Twenty cabinets a year need a coloured facing over the rear and right sides of a 90 x 70 mm steel corner post, 90 mm being the rear side. It starts 100 mm above the floor and ends level with the roof at 1,880 mm, but on the right a roof trim already hangs down to 1,808.5 mm; the neighbouring walls begin 2 mm beyond the post's edges, and there is 2 mm for thickness. No fastener may show outside: the post has 7 mm holes in its right side, 43 mm from its rear side, at heights 310, 838 and 1,680, with access for a nut from within, and the only loads are knocks and cleaning.

Below the trim, an angle bent from one sheet hides both sides without a joint at the corner. DC01 steel 1.5 mm thick fits the 2 mm allowed, folds with a 1.5 mm inside radius and takes powder coating.

The rear leaf is 91.5 mm wide and runs the full 1,780 mm to the roof. Over its top 72 mm, above the end of the bend, it is only 88.5 mm wide and leaves a 1.5 mm strip of the post bare at the corner. That misses the need to face the whole rear side: above a 0.5 mm slit at the end of the bend, the flat sheet must be cut 1.5 mm wider, so that the leaf there is 90 mm wide and reaches the post's edge. The right leaf is 71 mm wide and stops at 1,808 mm, which leaves a 0.5 mm seam under the trim.

Three 5 mm holes in the right leaf take flush press-in M5 studs. They enter the post's 7 mm holes with 1 mm to spare all round, so post and sheet need not match exactly, and the nuts go on from inside. The rear leaf has no studs, because the bend holds it against the post.

The model, in CadQuery:

```python
"""Rear right cover."""

import cadquery as cq

STUD_D = 5
HEIGHT, FLOOR_GAP = 1880, 100
SKIN, BEND_R = 1.5, 1.5
FOLD = SKIN + BEND_R
SEAM = 0.5
FRAME_TOP = HEIGHT - SKIN
POST_W = 90
POST_D = 70
WALL_TOP = FRAME_TOP - POST_D - SEAM
COVER_STUD_Z, COVER_STUD_IN = (310, 838, 1680), 8


def post_cover():
    """A violet angle over the post's two outer faces; the origin is on the floor under its corner."""
    width = POST_W + SKIN
    depth = POST_D + SKIN - SEAM
    cover = (
        cq.Workplane("XY", origin=(0, 0, FLOOR_GAP))
        .moveTo(-width, 0)
        .lineTo(-FOLD, 0)
        .tangentArcPoint((0, -FOLD), relative=False)
        .lineTo(0, -depth)
        .lineTo(-SKIN, -depth)
        .lineTo(-SKIN, -FOLD)
        .tangentArcPoint((-FOLD, -SKIN), relative=False)
        .lineTo(-width, -SKIN)
        .close()
        .extrude(HEIGHT - FLOOR_GAP)
    )

    # The side leg and its bend stop at the wall top
    above_wall = (
        cq.Workplane("XY", origin=(-FOLD, 1, WALL_TOP))
        .box(FOLD + 1, depth + 2, HEIGHT - WALL_TOP + 1, centered=False)
        .translate((0, -(depth + 2), 0))
    )
    cover = cover.cut(above_wall)

    middle = -SKIN - POST_D / 2
    stud_holes = (
        cq.Workplane("YZ")
        .pushPoints([(middle - COVER_STUD_IN, z) for z in COVER_STUD_Z])
        .circle(STUD_D / 2)
        .extrude(-SKIN)
    )
    return cover.cut(stud_holes)


result = post_cover()
```
